Datum: clamping screw's axis and the back face of the busbar; z forward, cables from +y.
- Job: with one screw, squeeze a cable behind the bar, one in front of it, or both.
- Bar: 12 wide, z 0 to 3, ending at y 7.5.
- Screw: M10 x 1 from the front, with a shoe 12.2 x 13 x 2.5 on its end that presses the front cable.
- Cables: 2.5 mm² (2.1 diameter) to 70 mm² (10.9).
- Load: 9 N m on the screw, pressing with 6.3 kN.
- Room: an insulating pocket 17.4 x 15.4 with its floor at z -17.5, free forward to z 36. A slot through the floor, 13.6 x 2.9 at y 6.25, is open behind.
- The rear cable's entry spans z -11.8 to 0. No cable may slip in behind the closing clamp.
- 120,000 a year, in a dry cabinet.

The window has to hold 11 mm of cable, the 3 mm bar, the 2.5 mm shoe and another 11 mm, so it is 27.5 mm high and 12.6 wide. The pocket then allows walls of only 2.2 mm.

Strip of that thickness, folded, would fail: a cable in the middle bends the floor with 6,300 x 14.8 / 4 = 23,300 N mm, or 1,900 MPa. Sintering lets each side have its own thickness. The floor is 6.5 mm, 6.0 under its shallow V, and sees 260 MPa. The roof is 7.5 mm and sees about 300 MPa beside the thread. The grade must reach 600 MPa after hardening.

The powder is pressed along the cable's way, so window and outline come straight from the die; the thread is tapped afterwards. The V gathers a thin wire.

A tongue 4 mm deep hangs under the outer edge of the floor. With the clamp shut it leaves 1.3 mm of the entry open, too little for a 2.1 mm wire. Zinc flake guards against rust.

The part in build123d (millimetres):

```python
"""Clamp cage. z = 0 is the edge of its floor, which lies 11 behind the busbar's back face when the clamp is open."""

from build123d import *

DRAFT = 0.5
BAR_T = 3
CLAMP_OPEN = 11
CAGE_WALL, CAGE_FLOOR, CAGE_ROOF, CAGE_W, CAGE_L = 2.2, 6.5, 7.5, 12.6, 15  # W and H inside
CAGE_VEE, GUARD_T, GUARD_H = 0.5, 2.5, 4
SHOE_T = 2.5
CAGE_H, GUARD_Y = 2 * CLAMP_OPEN + BAR_T + SHOE_T, (CAGE_L - GUARD_T) / 2
SCREW_D = 10
CENTRE = ((0, 0),)
END = Plane.XZ  # sketches on the ends: X across, Y depth; offsets count toward -y


def pad(start, end, size, spots=CENTRE, taper=DRAFT, plane=Plane.XY, mode=Mode.ADD):
    """Sketches a rectangle or a diameter at each spot on level start, and extrudes it to level end, narrowing by taper."""
    with BuildPart(mode=Mode.PRIVATE) as feature:
        with BuildSketch():
            Rectangle(*size) if isinstance(size, tuple) else Circle(size / 2)
        extrude(amount=abs(end - start), taper=taper)
    way = Rot(180 if end < start else 0, 0, 0)
    with Locations(*[plane.location * Pos(x, y, start) * way for x, y in spots]):
        add(feature.part, mode=mode)


def pocket(*sizes, **options):
    pad(*sizes, mode=Mode.SUBTRACT, **options)


def rounded(points):
    """A polygon through corners given as x, y and radius."""
    with BuildSketch() as polygon:
        Polygon(*[p[:2] for p in points], align=None)
        for radius in sorted({p[2] for p in points} - {0}):
            fillet([polygon.vertices().sort_by_distance(p[:2])[0] for p in points if p[2] == radius], radius)
    return polygon.sketch


x = CAGE_W / 2
with BuildPart() as cage:
    with BuildSketch(END):
        with Locations((0, -CAGE_FLOOR)):
            RectangleRounded(CAGE_W + 2 * CAGE_WALL, CAGE_FLOOR + CAGE_H + CAGE_ROOF, 2, align=(Align.CENTER, Align.MIN))
        add(rounded([(0, -CAGE_VEE, 2), (x, 0, 0.3), (x, CAGE_H, 0.5), (-x, CAGE_H, 0.5), (-x, 0, 0.3)]), mode=Mode.SUBTRACT)
    extrude(amount=CAGE_L / 2, both=True)
    pad(-CAGE_FLOOR, -CAGE_FLOOR - GUARD_H, (CAGE_W, GUARD_T), [(0, GUARD_Y)], taper=0)  # shuts the mouth behind the closing floor
    pocket(CAGE_H, CAGE_H + CAGE_ROOF, SCREW_D, taper=0)  # M10 x 1

result = cage.part
```
